Two of these carry a 600 kg Euro pallet on a robot's deck; with the load off centre, one may take 4.4 kN. Datum: deck centre and top face, x along the pallet. The pallet's fork opening runs from y = 72.5 to 300 and is 100 high. Its boards rest on the beam in three places, at the middle and from x = ±455 outwards, up to 1.5 kN each. The pallet ends at x = ±600. A 2 mm grip strip lies on top, and the pallet's runners must hang clear of a 2 mm mat on the deck. The beam stands on four steel feet at x = ±150 and ±380, y = 206, each 36 long, 123.2 wide and 9.5 thick. The deck's curved edge crosses y = 270 at x = ±443. The robot may enter 20 mm off line. We need 400 a year.

A channel with its open side down gives a flat top and two deep walls from one sheet, laser-cut and folded twice. It is 128 wide, so its walls slip over the feet for welding, and its outer wall stays 30 mm from the opening's side.

The top is at 105.3 mm. With the grip strip, the runners hang 5.3 mm above the mat. The beam is 1,140 long, so it reaches well under the end boards but stays inside the pallet. Its lower edge is only 886 long, as the deck's curve ends there; from that point the ends rake up to a 19 mm tip.

An end board's 1.5 kN acts about 130 mm beyond the outer foot: 195 N m on a section modulus of 12,000 mm³, or 16 MPa. So bending doesn't set the 2.28 mm sheet. The wide top is the softer part, but a pallet board is stiff and bears mainly over the two walls.

The part in CadQuery (millimetres):

```python
"""Pallet beam, drawn with its length along y, its middle at the origin and its top at z = 0.

On the deck it is turned to lie along x, at y = 206 or -206, with its top at z = 105.3.
"""

import cadquery as cq

BEAM_L = 1140
BEAM_BASE_L = 886
BEAM_W = 128
BEAM_H = 102
BEAM_TIP = 19
BEAM_T = 2.28


def both_sides(half):
    return [*half, *((-u, v) for u, v in reversed(half))]


BEAM_SIDE = [(BEAM_BASE_L / 2, -BEAM_H), (BEAM_L / 2, -BEAM_TIP), (BEAM_L / 2, 0)]

# Sheet bent with an inside radius of one thickness
inside = (
    cq.Workplane("XY", origin=(0, 0, -BEAM_H))
    .box(BEAM_W - 2 * BEAM_T, BEAM_L, BEAM_H - BEAM_T, centered=(True, True, False))
    .edges("|Y and >Z")
    .fillet(BEAM_T)
)

result = (
    cq.Workplane("YZ")
    .polyline(both_sides(BEAM_SIDE))
    .close()
    .extrude(BEAM_W / 2, both=True)
    .edges("|Y and >Z")
    .fillet(2 * BEAM_T)
    .cut(inside)
)
```
